A heavy vehicle's axle rocks by 4 degrees either way on a steel pin of 89.96 mm, and needs a bearing in each of its two bosses. Measured along the pin from the middle of the fixed foot that holds it, the foot's face is at 55 mm, the boss runs from 61 to 138 with a bore of 100, a circlip sits at 139.5, and grease comes out of the pin at 115. Each bearing takes 308 kN at rated drive torque and 361 at peak, and one at a time up to 81 kN along the pin, in slow movement with dust about, and 48 are needed a year.

Slow rocking under high load suits greased phosphor bronze; a rolling bearing would keep its rollers on the same few marks. The bush is turned from tube, with seat and bore cut in one chucking so that they run true to each other.

The body is 75 mm long and ends 2 mm inside the boss, clear of the circlip. A flange of 115 x 5 mm lies against the boss and leaves 1 mm to the foot, so it also takes the thrust: 81 kN / 3740 mm² = 22 MPa.

Without chamfers and groove, 72 mm of length bear on the pin: 308 kN / (90 x 72) = 48 MPa, and 56 at peak.

The outside is 100.08 mm, a press fit of 0.08. The bore is made 90.12 mm, because pressing closes it by about as much, to a running play of 0.08. A 6 mm groove inside, centred 54 mm from the flange, meets the pin's grease hole.

CAD program (FreeCAD, mm):

```python
"""Rocker bush. z = 0 is the flange's seat on the boss, 61 mm from the middle of the foot, and z rises toward the foot, against the brief's measure."""

import FreeCAD as App
import Part
from FreeCAD import Vector

PIN_D = 90
PIN_PLAY = 0.04
RUNNING_PLAY = 0.08
BOSS_IN = 61
BUSH_D, BUSH_L, BUSH_FLANGE_D, BUSH_FLANGE_T, BUSH_PRESS = 100, 75, 115, 5, 0.08
GREASE_W = 6
GREASE_Y = 115


def profile(points):
    """The half section of a round piece, from (diameter, z)."""
    corners = [Vector(d / 2, 0, z) for d, z in points]
    return Part.Face(Part.makePolygon(corners + corners[:1]))


def groove(shape, root, top, z, width):
    ring = profile([(root, z), (root, z + width), (top, z + width), (top, z)])
    return shape.cut(ring.revolve(Vector(0, 0, 0), Vector(0, 0, 1), 360))


BUSH_OUTSIDE = [(BUSH_D - 1, -BUSH_L), (BUSH_D + BUSH_PRESS, 2 - BUSH_L), (BUSH_D + BUSH_PRESS, 0), (BUSH_FLANGE_D, 0), (BUSH_FLANGE_D, BUSH_FLANGE_T)]
PIN_SIZE = PIN_D - PIN_PLAY
BUSH_BORE = PIN_SIZE + RUNNING_PLAY + BUSH_PRESS  # it closes to its running fit as the bush is pressed in
BUSH_INSIDE = [(PIN_D + 2, -BUSH_L), (BUSH_BORE, 1 - BUSH_L), (BUSH_BORE, BUSH_FLANGE_T - 1), (PIN_D + 2, BUSH_FLANGE_T)]
BUSH_GROOVE = (PIN_D + 3, BOSS_IN - GREASE_Y - GREASE_W / 2, GREASE_W)

part = profile([*BUSH_OUTSIDE, *reversed(BUSH_INSIDE)]).revolve(Vector(0, 0, 0), Vector(0, 0, 1), 360)
part = groove(part, BUSH_GROOVE[0], PIN_D, *BUSH_GROOVE[1:])

result = part
Part.show(result)
```
